When a 22 kA fault hits a three-coil transformer, the outermost coil is driven sideways against a frame with an estimated 106 kN, shared by two uprights, of which this part is one. Taking the middle of the core as datum, the upright is centred 78 mm towards the front or rear, and two vertical insulating sticks, 8 mm wide and 40 and 120 mm from that datum, press on it over the middle 360 mm of its height; their outer faces lie 392 mm along the row, and the enclosure's side panel begins at 440 mm. Above and below, it meets flat S355 plates, 20 mm thick and 450 mm apart, which hold it against the push and each have a 13.5 mm vent hole on its centreline; it sits in warm air beside the coil, and 1,200 are needed a year.

This is a short beam in bending, with only 48 mm of depth between the sticks and the side panel. I take 100 x 40 x 5 mm box tube with its broad face to the coil, which leaves 8 mm to the panel.

The 100 mm face spans from 28 to 128 mm, so both sticks land on it close to the side walls, which carry the push as webs.

Half of 106 kN is 53 kN. Over 470 mm between the middles of the end plates, the moment is 53,000 x (470/4 - 360/8) = 3.84 million N mm. The section modulus is about 16,000 mm³, so the stress is 240 MPa. S235 would yield; S355 holds. This is a hand sum, still to be tested.

Solid bar of the same size would be 1.7 times as strong, for three times the steel.

The tube is sawn square to 450 mm, welded all round to both plates and primed with them. It needs no holes of its own, as those in the plates vent it.

The part in build123d (millimetres):

```python
"""Brace post. Upright of an end brace; two sticks pass the outer coil's push to its broad face.

The origin is the middle of the post, not of the core: x runs from front to rear, y along the row of coils and z up.
"""

from build123d import *

BOX_R = 6  # outside corners of box tube
COIL_H = 380
BLOCK_ROOM = 55
POST = (100, 40)
POST_WALL = 5
BRACE_END_T = 20
POST_L = COIL_H + 2 * (BLOCK_ROOM - BRACE_END_T)


def box_section(plane, size, wall):
    with BuildSketch(plane) as section:
        RectangleRounded(*size, BOX_R)
        RectangleRounded(size[0] - 2 * wall, size[1] - 2 * wall, BOX_R - wall, mode=Mode.SUBTRACT)
    return section.sketch


with BuildPart() as post:
    extrude(box_section(Plane.XY, POST, POST_WALL), POST_L / 2, both=True)

result = post.part
```
